Design the wheel with which a pipette's user sets the volume by turning and confirms by pressing.

- Datum: wheel centre; u along the axle, w outward.
- Housing: slot 4.7 mm along u and 18.4 mm long, outer face at w = 7.5.
- Circuit board: slot 5 mm along u and 20.4 mm long, top face at w = -4.
- Encoder: near face at u = 4.0, middle at 5.6; hexagonal hole 1.75 mm across flats; detent 8 N mm. It is also the pivot for the press.
- Click switch: plunger at u = -6.2, top at w = -1.5; 1.6 N, 0.25 mm travel.
- Guide: fork with a slot 3.3 mm wide near u = -4.8, closed above at w = 1.8.
- The press at the wheel should need at most 4 N.
- 10,000 a year, in a dry housing; the rim is wiped with ethanol.

One moulding serves as wheel, axle and encoder key. Acetal suits the axle, which turns in its fork and on the switch plunger without grease.

The wheel is 20.4 mm across, so it stands 2.7 mm out of the housing, and 3.8 mm thick, which leaves 0.45 mm each side in the slot. Both faces are recessed 1 mm to thin the web. At the rim, the detent needs 8/10.2 = 0.8 N.

The axle is 3 mm thick, so it just rests on the plunger. On the other side, a hexagon 1.71 mm across flats reaches only 1.7 mm into the encoder and can rock there. A press tilts the axle about 1.2°: 11.8 x sin 1.2° = 0.25 mm at the switch. The thumb needs 1.6 x 11.8/5.6 = 3.4 N. The rim then leans 0.2 mm, within the slot's play.

The part in OpenSCAD (millimetres):

```openscad
// Thumbwheel. The wheel centre is the origin and z runs along u.
// CLICK_U, WHEEL_U and ENCODER_U count from a point 10.6 mm before the wheel centre, at u = -10.6.

$fn = 96;

CLICK_U = 4.4;
WHEEL_U = 10.6;
WHEEL_D = 20.4;
WHEEL_T = 3.8;
WHEEL_FILLET = 1.3;
HUB_R = 2;
RECESS_R = 6.5;
RECESS_DEPTH = 1;
AXLE_D = 3;
ENCODER_U = 16.2;
ENCODER_HEX = 1.75;

module wheel_profile() {
    difference() {
        hull() {
            translate([0, -WHEEL_T / 2])
                square([WHEEL_D / 2 - WHEEL_FILLET, WHEEL_T]);
            for (side = [-1, 1])
                translate([WHEEL_D / 2 - WHEEL_FILLET, side * (WHEEL_T / 2 - WHEEL_FILLET)])
                    circle(WHEEL_FILLET);
        }
        for (side = [-1, 1])
            translate([HUB_R, side * WHEEL_T / 2 - RECESS_DEPTH])
                square([RECESS_R - HUB_R, 2 * RECESS_DEPTH]);
    }
}

union() {
    rotate_extrude()
        wheel_profile();

    // the axle rests on the click switch
    translate([0, 0, CLICK_U - WHEEL_U - 1])
        cylinder(d = AXLE_D, h = ENCODER_U - CLICK_U - 0.7);

    // hexagon for the encoder, short enough to rock in it
    cylinder(r = (ENCODER_HEX / 2 - 0.02) / cos(30), h = ENCODER_U - WHEEL_U + 0.1, $fn = 6);
}
```
